In a hand press for cable lugs, this slider folds the lug's copper barrel into the strands without cutting it. From its 11.95 mm drive pin, the indenting tip must end 48.5 mm ahead, at small settings inside a 75° V with a 4 mm root radius. It slides 17.1 mm in a slot 17 mm wide, on a bed 13 mm below the pin's axis and under a guide 13.05 mm above it. The pin brings 35 kN, 50 kN in proof, through a handle end 8.4 mm thick and rounded to 12 mm about the pin; at 75° open, the handle's flat back must land on the slider 12.5 mm ahead of the pin. Beside that end, two link eyes of 8.5 mm radius, centred 18 mm from the pin, swing from behind it to 77° above. Greased but unsealed, it sees site dust. Yearly need: 3,000.

One investment casting in 42CrMo4 gives the body and its tapered indenter together. The fork is milled, the piece is hardened to 50 HRC, and the four sliding faces are ground.

Ground to 16.85 × 25.9 mm, it has 0.15 mm of play each way. The fork is 8.7 mm wide, with its floor 12.5 mm ahead of the pin as the open stop. That leaves two ears of 4.1 mm, with a bearing pressure of 35,000/(2 × 4.075 × 12) = 358 MPa. The pin pushes forward into solid metal, so the tail can be slim. It is rounded to 9 mm about the pin, which clears the link eyes by 18 − 9 − 8.5 = 0.5 mm.

The indenter has a 3 mm nose radius and is 6 mm long along the cable. It widens by 8° a side, and its edges are rounded to 2.5 mm, so that it folds the copper instead of shearing it.

The model, in build123d:

```python
"""Ram, shut. The origin is the main pin, on which the links turn in the frame, 67.99 mm behind the drive pin (the ram pin, at RAM_X).
+X points ahead to the indenter and -Y up to the guide."""

from math import asin, cos, degrees, radians, sin, tan
from build123d import *

FAR = 400
PIN_D = 12
LINK_LENGTH, ARM_LENGTH = 50, 18  # main pin to knee, knee to ram pin
SHUT_ANGLE = 2


def toggle(angle):
    """The link's angle and the ram pin's place when the handle stands angle off straight."""
    lift = asin(ARM_LENGTH * sin(radians(angle)) / LINK_LENGTH)
    return degrees(lift), LINK_LENGTH * cos(lift) + ARM_LENGTH * cos(radians(angle))


def wedge(x, tip, r, half_angle):
    """Outline rows of a round-ended wedge on the ram's axis, from x to its tip."""
    apex = tip - r + r / sin(radians(half_angle))
    half = (apex - x) * tan(radians(half_angle))
    return [(x, -half, 0), (apex, 0, r), (x, half, 0)]


LINK_ANGLE, RAM_X = toggle(SHUT_ANGLE)
FORK_DEEP = 12.5
RAM_T, RAM_HALF, RAM_FRONT = 16.85, 12.95, 104
FORK_W = 8.7
FORK_ROOT = 0.5
TAIL_R, TAIL_RAMP, RAMP_R = 9, (1.6, 4.2), 2.5  # the tail is cut down for the links' eyes to swing over it
NOSE_TIP, NOSE_R, NOSE_ANGLE = 116.5, 3, 12
NOSE_T, NOSE_TAPER, NOSE_EDGE, NOSE_BLEND = 6, 8, 2.5, 1.5  # short, tapered and rounded along the cable: it folds the barrel without cutting it
RAM_BODY = [(RAM_FRONT, RAM_HALF, 0), (RAM_X - TAIL_R, RAM_HALF, TAIL_R), (RAM_X - TAIL_R, -TAIL_R, TAIL_R),
            (RAM_X + TAIL_RAMP[0], -TAIL_R, RAMP_R), (RAM_X + TAIL_RAMP[1], -RAM_HALF, RAMP_R), (RAM_FRONT, -RAM_HALF, 0)]


def outline(rows):
    """A polygon with round corners."""
    with BuildSketch() as face:
        Polygon(*[row[:2] for row in rows], align=None)
        for x, y, r in rows:
            if r:
                fillet(face.vertices().sort_by_distance((x, y))[0], r)
    return face.sketch


with BuildPart() as ram:
    extrude(outline(wedge(RAM_FRONT - NOSE_R, NOSE_TIP, NOSE_R, NOSE_ANGLE)), RAM_T, both=True)
    with BuildSketch(Plane.XZ):  # the indenter's taper along the cable
        taper = [(NOSE_TIP - back, NOSE_T / 2 + back * tan(radians(NOSE_TAPER))) for back in (RAM_T, -1)]
        Polygon(*[(x, -z) for x, z in taper], *taper[::-1], align=None)
    extrude(amount=RAM_HALF, both=True, mode=Mode.INTERSECT)
    fillet(ram.edges().filter_by(GeomType.ELLIPSE), NOSE_EDGE)
    extrude(outline(RAM_BODY), RAM_T / 2, both=True)
    fillet(ram.faces().filter_by(Plane.YZ).sort_by(Axis.X)[-1].inner_wires()[0].edges(), NOSE_BLEND)
    with Locations((RAM_X, 0)):
        Hole(PIN_D / 2)
    with BuildSketch(Plane.XZ):  # fork
        with Locations((RAM_X + FORK_DEEP, 0)):
            RectangleRounded(FAR, FORK_W, FORK_ROOT, align=(Align.MAX, Align.CENTER))
    extrude(amount=FAR, both=True, mode=Mode.SUBTRACT)

result = ram.part
```
